Job: close the round opening through which an elbow motor goes into a painting robot's arm. Purge air stands behind it at 30 mbar, and solvent mist in front.

All sizes are from the joint's axis and the elbow's seat. The seat is a flat ring, 120 mm inside and 151 mm outside. It has four M5 threads on a 134 mm circle, at 45° to the forearm. A flat gasket, 0.8 mm when squeezed, lies between. The motor's end is 61 mm across and stands 13 mm out of the seat. Its socket reaches 50 mm from the axis on one side, and stands 11 mm out.

Hoses swing past the outside, so nothing may catch them. It is taken off a few times in the robot's life, and 300 are needed a year.

The cap only holds back air: 3,000 Pa on a 144 mm circle is 49 N. Its shape follows from casting and from the hoses.

It is a round pot of A356, sand cast rim up, with 5 mm walls. The rim is faced and the screw recesses are sunk. Outside it is 154 mm across at the rim, which covers the elbow's ring, and tapers with the draft. A wide bevel, down to 122 mm at the end, and 4 mm rounded edges let hoses slide over. It stands 73 mm high, well clear of the motor.

The screw circle lies inside the wall, so four columns of 10 mm radius run down the inside. The M5 × 45 screws bear 36 mm from the seat, at the bottom of 13 mm wells that open through the bevel. Their heads stay below the surface, and a long key reaches them straight.

The model, in CadQuery:

```python
"""J3 cap; J3 is the elbow joint. z runs along its axis and x along the forearm. The elbow's seat is at z = -72, and the cap stands out from it toward -z."""

import cadquery as cq

DRAFT = 1
STOCK = 2  # on the machined faces of castings
GASKET_GAP = 0.8
CLEARANCE = {5: 5.5}

CAP_WALL = 5
J3_CAP_SEAT = -72
J3_CAP = [(77, J3_CAP_SEAT - GASKET_GAP + STOCK), (76.1, -122), (61, -146)]
J3_CAP_SCREW_M = 5
J3_CAP_SCREW_CIRCLE = 134
J3_CAP_SCREW_GRIP = 36
J3_CAP_SCREW_RECESS = (39, 13)  # for the head: high, and across


def j3_cap_shape(wall=0):
    outside = [(r - wall, z + wall * k / 2) for k, (r, z) in enumerate(J3_CAP)]
    return (
        cq.Workplane("XZ")
        .polyline(outside + [(0, outside[-1][1]), (0, outside[0][1])])
        .close()
        .revolve(360, (0, 0), (0, 1))
        .edges("%CIRCLE and (not >Z)")
        .fillet(4)
    )


def j3_cap_room():
    floor = J3_CAP[-1][1]
    bosses = (
        cq.Workplane("XY", origin=(0, 0, floor))
        .polarArray(J3_CAP_SCREW_CIRCLE / 2, 45, 360, 4)
        .circle(10)
        .extrude(J3_CAP_SEAT + 2 * STOCK - floor, taper=DRAFT)
    )
    return j3_cap_shape(CAP_WALL).cut(bosses)


cap = j3_cap_shape().cut(j3_cap_room())

# the seat is machined flat
stock = cq.Workplane("XY", origin=(0, 0, J3_CAP_SEAT - GASKET_GAP)).circle(100).extrude(10)
cap = cap.cut(stock)

# the screws go in from the outside, toward +z
recess_height, recess_d = J3_CAP_SCREW_RECESS
screw_plane = cq.Plane(
    origin=(0, 0, J3_CAP_SEAT - J3_CAP_SCREW_GRIP - recess_height),
    xDir=(1, 0, 0),
    normal=(0, 0, -1),
)
cap = (
    cap.copyWorkplane(cq.Workplane(screw_plane))
    .polarArray(J3_CAP_SCREW_CIRCLE / 2, 45, 360, 4)
    .cboreHole(CLEARANCE[J3_CAP_SCREW_M], recess_d, recess_height)
)

result = cap
```
